- Job: closes the front of a 200 W servo motor, mounts it, and holds the front bearing and shaft seal. Datum: mounting face z = 0, shaft axis; rear is negative.
- Robot link: 60 mm square face, pilot 50 h7 x 3 mm high, four M5 screws on a 70 mm circle at 45°.
- Bearing 6001 (28 x 8 mm) from z = -10.5 to -2.5; seal 22 x 4 mm from -1 to 3.
- The shaft's circlip, 18.1 mm across, turns between them and is fitted from the front.
- Motor body: front face at z = -6, bore 52 mm, O-ring at its mouth. M3 x 65 socket screws run from the front through holes at (±16.5, ±25.3).
- Winding resin starts at z = -13.7.
- Loads: 100 N thrust either way, 2.5 N m reaction.
- Up to 85 °C, water jets.
- 20,000 a year.

A bearing seat, a seal seat, a pilot and a spigot on one axis, 20,000 times a year, suit a die casting in A380 with machining stock on every seat. The rear is cored out to z = -1.5, with six ribs 2 mm thick at their edges between the bearing boss and the spigot.

The spigot is 51.97 mm across and 3 mm long, and centres the body. A web 1.5 mm thick with a 20 mm hole stops the bearing on one side and the seal on the other, and lets the circlip through.

Warm aluminium grows 28 x 10e-6 x 65 = 0.018 mm more than the steel ring, so a light press fit would let go. The seat is 28.02 mm instead, for retaining compound: 100 N over 28π x 8 mm is only 0.14 MPa. A circlip groove behind backs it up.

Counterbores 3.2 mm deep sink the 3 mm screw heads below the mounting face. The boss ends at -13.4, 0.3 mm short of the resin.

CAD program (CadQuery, mm):

```python
"""Front flange."""

import math
import cadquery as cq

DRAFT = 1  # on outer faces of castings and mouldings
CORE_DRAFT = 3  # where metal shrinks onto the die
LEAD_IN = 0.3
SLIP = 0.03  # play of a spigot, on its diameter
ROOT_R = 0.5  # in the inside corners of castings and mouldings
CLEAR = {2.5: 2.9, 3: 3.4}  # clearance hole of each screw
FLANGE, FLANGE_T, FLANGE_R = 60, 6, 4
PILOT_D, PILOT_H, PILOT_CHAMFER = 50, 3, 0.5
MOUNT_CIRCLE, MOUNT_HOLE = 70, 5.5
SPIGOT_H, SPIGOT_WALL = 3, 2.5
POCKET_Z, RIBS, RIB_T = -1.5, 6, 2  # cored from behind
SEAL_D = 22
SEAL_Z = -1
WEB_D = 20
FRONT_BEARING, FRONT_BEARING_Z = (12, 17.1, 28, 8), -10.5  # 6001: bore, inner ring, outside, width
BORE_GROOVE_D = 29.4
BORE_GROOVE_W = 1.3
FRONT_BOSS_D, FRONT_BOSS_Z = 34, -13.4
BOND_GAP = 0.02  # for the retaining compound round the front bearing
TIE_X = 16.5
TIE_Y = 25.3
TIE_SINK_D = 6
TIE_SINK = 3.2
FRONT_BORE = 52


def four(x, y):
    return [(x, y), (-x, y), (-x, -y), (x, -y)]


def slope(length, angle):
    return length * math.tan(math.radians(angle))


TIES = four(TIE_X, TIE_Y)


def half_section(*points):
    """A profile of radii and heights, to revolve about Z."""
    return cq.Workplane("XZ").polyline(points).close()


seat, spigot, back = (FRONT_BEARING[2] + BOND_GAP) / 2, (FRONT_BORE - SLIP) / 2, -FLANGE_T - SPIGOT_H
shoulder, groove = FRONT_BEARING_Z + FRONT_BEARING[3], FRONT_BEARING_Z - BORE_GROOVE_W

flange = (
    cq.Workplane("XY", origin=(0, 0, -FLANGE_T))
    .placeSketch(cq.Sketch().rect(FLANGE, FLANGE).vertices().fillet(FLANGE_R))
    .extrude(FLANGE_T, taper=DRAFT)
)
flange = flange.union(
    half_section(
        (0, PILOT_H), (PILOT_D / 2 - PILOT_CHAMFER, PILOT_H), (PILOT_D / 2, PILOT_H - PILOT_CHAMFER),
        (PILOT_D / 2, -1), (spigot, -1), (spigot, back + LEAD_IN), (spigot - LEAD_IN, back), (0, back),
    ).revolve()
)
mouth = spigot - SPIGOT_WALL
flange = flange.cut(
    half_section(
        (0, POCKET_Z), (mouth - slope(POCKET_Z - back, CORE_DRAFT), POCKET_Z), (mouth, back), (0, back)
    ).revolve()
)
boss_end = FRONT_BOSS_D / 2 - slope(POCKET_Z - FRONT_BOSS_Z, CORE_DRAFT)
flange = flange.union(
    half_section(
        (0, POCKET_Z), (FRONT_BOSS_D / 2, POCKET_Z), (boss_end, FRONT_BOSS_Z), (0, FRONT_BOSS_Z)
    ).revolve()
)
flange = (
    flange.edges("%CIRCLE")
    .filter(lambda e: abs(e.Center().z - POCKET_Z) < 0.01)
    .fillet(2 * ROOT_R)
)

rib_h = FLANGE_T + POCKET_Z
rib_l, rib_draft = spigot - seat - RIB_T, 2 * slope(rib_h, CORE_DRAFT)
rib = (
    cq.Workplane("XY", origin=((seat + spigot) / 2, 0, -FLANGE_T))
    .rect(rib_l - rib_draft, RIB_T)
    .workplane(offset=rib_h)
    .rect(rib_l, RIB_T + rib_draft)
    .loft()
)
for i in range(RIBS):
    flange = flange.union(rib.rotate((0, 0, 0), (0, 0, 1), i * 360 / RIBS))
flange = (
    flange.faces("%BSPLINE")
    .edges()
    .filter(lambda e: e.Center().z > -FLANGE_T + 0.1)
    .fillet(ROOT_R)
)

flange = flange.cut(
    half_section(
        (0, PILOT_H), (SEAL_D / 2 + LEAD_IN, PILOT_H), (SEAL_D / 2, PILOT_H - 2 * LEAD_IN), (SEAL_D / 2, SEAL_Z),
        (WEB_D / 2, SEAL_Z), (WEB_D / 2, shoulder), (0, shoulder),
    ).revolve()
)
flange = flange.cut(
    half_section(
        (0, shoulder), (seat, shoulder), (seat, FRONT_BEARING_Z), (BORE_GROOVE_D / 2, FRONT_BEARING_Z),
        (BORE_GROOVE_D / 2, groove), (seat, groove),
        (seat, FRONT_BOSS_Z + LEAD_IN), (seat + LEAD_IN, FRONT_BOSS_Z), (0, FRONT_BOSS_Z),
    ).revolve()
)
flange = (
    flange.copyWorkplane(cq.Workplane("XY"))
    .polarArray(MOUNT_CIRCLE / 2, 45, 360, 4)
    .hole(MOUNT_HOLE)
)
flange = (
    flange.copyWorkplane(cq.Workplane("XY"))
    .pushPoints(TIES)
    .cboreHole(CLEAR[3], TIE_SINK_D, TIE_SINK)
)

result = flange
```
